A pluggable transceiver needs a front that frames two SC fibre ports, closes the host's panel opening and passes the pull of two thumbscrew sleeves, 40 N each, to the body; 10,000 are made a year. In mm from the optical axis midway between the ports, openings of 9.1 x 7.5 with 2.1 x 1 key slots below sit at y = ±6.35, and latch hooks behind them reach 2.3 forward of the panel face and need 11 x 5.8 to move. Sleeves with 4.04 spigots and 5.2 shoulders, 2.5 in front of the panel, stand at (22.75, 8) and (-22.75, -8); the body, 36 wide from z = -8.2 to 9.2, has M1.6 holes at (±16, 0) and a 2.1 hole and slot at (±14, -5.8), 1.8 deep; 1.5 foam must seal to the panel at 1.0, all within 60 x 27.

Keyed openings, dowels and recesses all lie along the ports, so one zinc die casting pulls in that direction without a slide. It is plated to make contact with the foam.

The flange is 39.6 x 22.4 mm and 2.5 mm thick, with ears only at the two screw corners. A recess 1.0 mm deep takes the foam and leaves 1.5 mm of metal. That is the weak section: on a strip as wide as the 6.8 mm ear, 40 x 5.25/(6.8 x 1.5²/6) = 82 MPa, well under zinc's yield of about 200 MPa.

Two 2 mm dowels, both below the ports, fit one way up only. Pockets 2.6 mm deep clear the hooks. The ears are reamed to 4.1 mm and countersunk at the back for the sleeves' flared ends. Only 0.85 mm of metal remains outside each hole, and 0.6 mm at its countersink, so the flare must be light.

CAD program (CadQuery, mm):

```python
"""Faceplate."""

import math

import cadquery as cq

DRAFT = 1
SEAM = 0.1
PORT_PITCH = 12.7
PORT_W = 9.1
PORT_H = 7.5
KEY_W = 2.1
KEY_H = 1
HOOK_ROOM = 11
HOOK_ROOM_H = 5.8
HOOK_ROOM_L = 2.6
FIN_TIP = -8.2
TOP = 9.2
CORNER_R = 0.8
EDGE = 0.25
M16 = 1.6
M16_CLEAR = 1.8
FACE_SCREW_Y = 16
SUNK_H = 1
FOAM_GAP = 1
FACE_T, FACE_W, FACE_H, EARS_W, EAR_H, EAR_R, FACE_R = 2.5, 39.6, 22.4, 51.3, 6.8, 1.5, 0.4
SCREW_Y, SCREW_Z = 22.75, 8
COLLAR_W, COLLAR_H, MOUTH = 28, 11.4, -5.7
LAND_W, LAND_H, RIM, DOWEL_D, DOWEL_L, DOWEL_Y, DOWEL_Z = 35, 15, 0.6, 2, 1.5, 14, -5.8
EAR_HOLE = 4.1
FLARE = 0.25
SIDES = (-1, 1)
EARS = [(side * SCREW_Y, side * SCREW_Z) for side in SIDES]
DOWELS = [(side * DOWEL_Y, DOWEL_Z) for side in SIDES]


def station(x):
    return cq.Workplane("YZ", origin=(x, 0, 0))


def dowels():
    """Two pins that line the faceplate up with the ports, one way up only"""
    return station(0).pushPoints(DOWELS).circle(DOWEL_D / 2).extrude(DOWEL_L, taper=2 * DRAFT)


def gasket_recess():
    """The flange between its rims, less the ears and the land that bears on the body."""
    # The land and the ears widen toward the floor of the recess
    spread = FOAM_GAP * math.tan(math.radians(2 * DRAFT))
    land = (
        station(-FOAM_GAP)
        .center(0, (TOP + FIN_TIP) / 2)
        .rect(LAND_W - 2 * CORNER_R, LAND_H - 2 * CORNER_R)
        .offset2D(CORNER_R + spread)
        .extrude(FOAM_GAP, taper=2 * DRAFT)
    )
    ears = (
        station(-FOAM_GAP)
        .pushPoints([(side * (FACE_W + EAR_H) / 2, side * (FACE_H - EAR_H) / 2) for side in SIDES])
        .rect(EAR_H + 2 * spread, EAR_H + 2 * spread)
        .extrude(FOAM_GAP, taper=2 * DRAFT)
    )
    return (
        station(0)
        .rect(EARS_W, FACE_H - 2 * RIM)
        .extrude(-FOAM_GAP, taper=2 * DRAFT)
        .cut(land)
        .cut(ears)
    )


def hook_rooms():
    """The room for the latch hooks"""
    return (
        station(0)
        .rarray(PORT_PITCH, 1, 2, 1)
        .rect(HOOK_ROOM, HOOK_ROOM_H)
        .extrude(-HOOK_ROOM_L, taper=DRAFT)
    )


def port_openings():
    """Both SC openings, with their key slots below, widening toward the mouth."""
    grow = -2 * MOUTH * math.tan(math.radians(0.6 * DRAFT))
    ports = (
        station(MOUTH)
        .rarray(PORT_PITCH, 1, 2, 1)
        .rect(PORT_W + grow, PORT_H + grow)
        .extrude(-MOUTH, taper=0.6 * DRAFT)
    )
    keys = (
        station(MOUTH)
        .pushPoints([(side * PORT_PITCH / 2, -PORT_H / 2) for side in SIDES])
        .rect(KEY_W + grow, 2 * KEY_H + grow)
        .extrude(-MOUTH, taper=0.6 * DRAFT)
    )
    return ports.union(keys)


def at_rim(edge):
    """Whether an edge stands on the outermost sides of the flange."""
    center = edge.Center()
    return abs(center.z) > FACE_H / 2 - SEAM or abs(center.y) > EARS_W / 2 - SEAM


ears = (
    station(0)
    .pushPoints([(side * EARS_W / 4, side * (FACE_H - EAR_H) / 2) for side in SIDES])
    .rect(EARS_W / 2, EAR_H)
    .extrude(-FACE_T)
)
plate = station(0).rect(FACE_W, FACE_H).extrude(-FACE_T).union(ears)
plate = plate.edges("|X").filter(lambda edge: not at_rim(edge)).fillet(EAR_R)
plate = plate.edges("|X").filter(at_rim).fillet(FACE_R)

collar = station(-FACE_T).rect(COLLAR_W, COLLAR_H).extrude(MOUTH + FACE_T, taper=DRAFT)
plate = plate.union(collar)

# Two keyed SC openings with lead-ins
plate = plate.cut(port_openings())
lead_ins = [edge for port in plate.faces("<X").val().innerWires() for edge in port.Edges()]
plate = plate.newObject(lead_ins).chamfer(EDGE)

plate = plate.cut(gasket_recess()).cut(hook_rooms()).union(dowels())

# Ear holes, with the seats of the sleeves' flares
plate = (
    plate.copyWorkplane(station(0))
    .pushPoints(EARS)
    .cskHole(EAR_HOLE, EAR_HOLE + 2 * FLARE, 90)
)

# Countersunk face screws
plate = (
    plate.copyWorkplane(cq.Workplane("ZY", origin=(-FACE_T, 0, 0)))
    .pushPoints([(0, side * FACE_SCREW_Y) for side in SIDES])
    .cskHole(M16_CLEAR, M16 + 2 * SUNK_H, 90)
)

result = plate
```
